The robot's first axis ends its travel when a swinging lever jams in a slot. We need the cheeks that take the blow, one on each side: 240 a year.

Measure from the lever's pivot pin and the top of the iron block. The slot is 60 mm wide. On each side a recess goes on to 50 mm from the pin, 15 mm deep from the top and about 52 mm long, open at both ends. A round notch of 24 mm diameter, centred 46 mm from the pin, breaks into the recess's back wall. A cover plate lies on top of the block.

The lever is 15 mm thick and 59.2 mm wide across its flanks, and sits 1 mm below the cover. In a runaway a flat flank of it, which runs 23 mm from abreast of the pin, presses on one half of a cheek with about 260 kN. The iron yields at about 320 MPa. Indoor dust and some grease are normal.

The blow lands on half the cheek, about 23 × 14 mm, so 260 kN makes 810 MPa. Mild steel would yield. Wear plate of 450 HB stands it, and a laser cuts the whole outline, so no milling is needed. But the lever has 0.8 mm of play between the cheeks, and 1.4 mm once they are pushed back to the walls, so it turns about 1.5° past flat, and the outer end of its flank strikes first. The jaw may be dented there.

The jaw is 54 mm long, 19.7 deep and 15 thick, which brings it flush with the block's top, where the cover holds it down. The recess is open at its ends, so a round lobe of 11.7 mm radius sits in the notch and keeps the jaw from sliding out. There is 0.3 mm of play behind both the back and the lobe, so the jaw drops in by hand. The inner corners between lobe and back are cut out by a radius of 1 mm. Corners rounded by 1.5 mm would meet the notch's sharp edges while the jaw's back still stood 0.24 mm off the wall. With the cut-outs the back reaches the wall, and the iron's edges can stay sharp.

If the whole flank bears, the middle of the blow lies 11.5 mm off the jaw's middle, and 14.5 mm from the end of the seat. So the wall can answer evenly over no more than 29 mm, and a cut-out takes 1.4 mm of that: 260 kN / (27.6 × 15) is 630 MPa, nearly twice the iron's yield. With the flank's outer end striking first, it is more. The wall will be dented in a runaway. How deep, and whether it still holds, has to be tested before the jaws are ordered. If it doesn't hold, block and jaws must be 84 mm long, which, less both cut-outs, brings 260 kN / (58 × 15) = 300 MPa if the whole flank bears, and they must be tested in their turn. Beyond the middle 54 mm the jaws' faces must then be set back by 7 mm to clear the lever, and so must the slot's iron just below them, as the lever reaches 1 mm deeper than the jaws. The block will also stand out 12 mm behind the base's rear face, so that end of it must start above the connector plate there. None of these changes is in the model below yet: it still has the jaw 54 mm long with a straight face, and it lacks the block.

The model, in OpenSCAD:

```openscad
// Stop jaw. Spreads the lever's blow over the wall of the slot; the cover holds it down.
// The pivot pin's axis is x = y = 0, and z = 0 is the jaw's underside, 15 mm below the block's top.

$fn = 96;

STOP_L = 54;
STOP_SLOT = 60;
// hard cheeks of the slot, each with a lobe in a notch
JAW_W = 20;
JAW_NOTCH_D = 24;
JAW_NOTCH_Y = 46;
JAW_PLAY = 0.3;
JAW_RELIEF_R = 1;  // cut out of the inner corners, to clear the notch's sharp edges
LEVER_T = 15;

module oblong(u0, u1, v0, v1, radius) {
    offset(r = radius)
        offset(delta = -radius)
            translate([u0, v0])
                square([u1 - u0, v1 - v0]);
}

module jaw_outline() {
    lobe_r = JAW_NOTCH_D / 2 - JAW_PLAY;
    face_y = STOP_SLOT / 2 + JAW_W - JAW_PLAY;
    corner_x = sqrt(pow(lobe_r, 2) - pow(face_y - JAW_NOTCH_Y, 2));  // where the lobe leaves the face

    difference() {
        union() {
            oblong(-STOP_L / 2, STOP_L / 2, STOP_SLOT / 2, face_y, 1.5);
            translate([0, JAW_NOTCH_Y])
                circle(r = lobe_r);
        }
        for (x = [-corner_x, corner_x])
            translate([x, face_y])
                circle(r = JAW_RELIEF_R);
    }
}

linear_extrude(height = LEVER_T)
    jaw_outline();
```
